The outer arm of a toy excavator is made of two long side plates, 2.5 mm thick with inner faces 14.5 mm apart. One cross piece has to stop them sliding past each other when the bucket catches at one corner, where up to 5 N acts 17 mm off the centre line. On the arm's axis each plate has a 2.2 mm hole for a 2 x 8 mm tapping screw, and slots 5.4 x 2.7 mm centred 8.5 mm before and behind that hole. The nearest cross pins are 36.5 mm behind the hole and 38 mm ahead of it. Pupils assemble it without glue, and it may get wet. We need 20,000 a year.

The corner load racks the two plates with 5 N x 17 mm = 85 N mm. A single tab on each side would let the joint hinge. Two tabs 17 mm apart turn the load into a couple of 5 N, which 5.5 mm tabs of plywood carry easily.

The web is a laser-cut plate of 2.5 mm plywood, 24 mm long, just enough to back both tabs, and 14.5 mm wide to set the gap. It stays well clear of the cross pins. Each tab is 0.1 mm longer than its slot and has its corners cut back by 0.4 mm for an easy start.

Midway between the tabs, a slit 1.5 mm wide and 6 mm deep enters from each side. The screw through the side plate cuts its thread there and keeps the tabs home.

CAD program (FreeCAD, mm):

```python
"""Stick web."""

import FreeCAD as App
import Part
from FreeCAD import Vector

T = 2.5                     # basswood plywood
LEAD_IN = 0.4               # on the corners of every tab
PLAY = 0.25                 # side play of a pivot, each side
SHORT_TAB = 5.5
SMALL_PILOT = 1.5
SLIT_L = 6
BOOM_GAP = 20
STICK_GAP = BOOM_GAP - 2 * (T + PLAY)
WEB_L = 24
WEB_TABS = 17
BOTH = (-1, 1)


def tabs(points, length, angle=0):
    """Each points along y, turned by that angle."""
    x, y = length / 2, T / 2
    outline = [(-x, -y), (x, -y), (x, y - LEAD_IN), (x - LEAD_IN, y), (LEAD_IN - x, y), (-x, y - LEAD_IN), (-x, -y)]
    wire = Part.makePolygon([Vector(px, py, 0) for px, py in outline])
    tab = Part.Face(wire).extrude(Vector(0, 0, T))
    tab = tab.rotated(Vector(0, 0, 0), Vector(0, 0, 1), angle)
    return [tab.translated(Vector(px, py, 0)) for px, py in points]


def edge_tabs(xs, width, length):
    """Tabs on both side edges of a cross plate."""
    return (tabs([(x, (width + T) / 2) for x in xs], length)
            + tabs([(x, -(width + T) / 2) for x in xs], length, 180))


def screw_slits(x, width):
    """A tapping screw bites into the two faces of each slit."""
    return [Part.makeBox(SMALL_PILOT, SLIT_L, T,
                         Vector(x - SMALL_PILOT / 2, s * (width - SLIT_L) / 2 - SLIT_L / 2, 0))
            for s in BOTH]


web = Part.makeBox(WEB_L, STICK_GAP, T, Vector(-WEB_L / 2, -STICK_GAP / 2, 0))
web = web.fuse(edge_tabs([s * WEB_TABS / 2 for s in BOTH], STICK_GAP, SHORT_TAB))
web = web.cut(screw_slits(0, STICK_GAP)).removeSplitter()

result = web
Part.show(result)
```
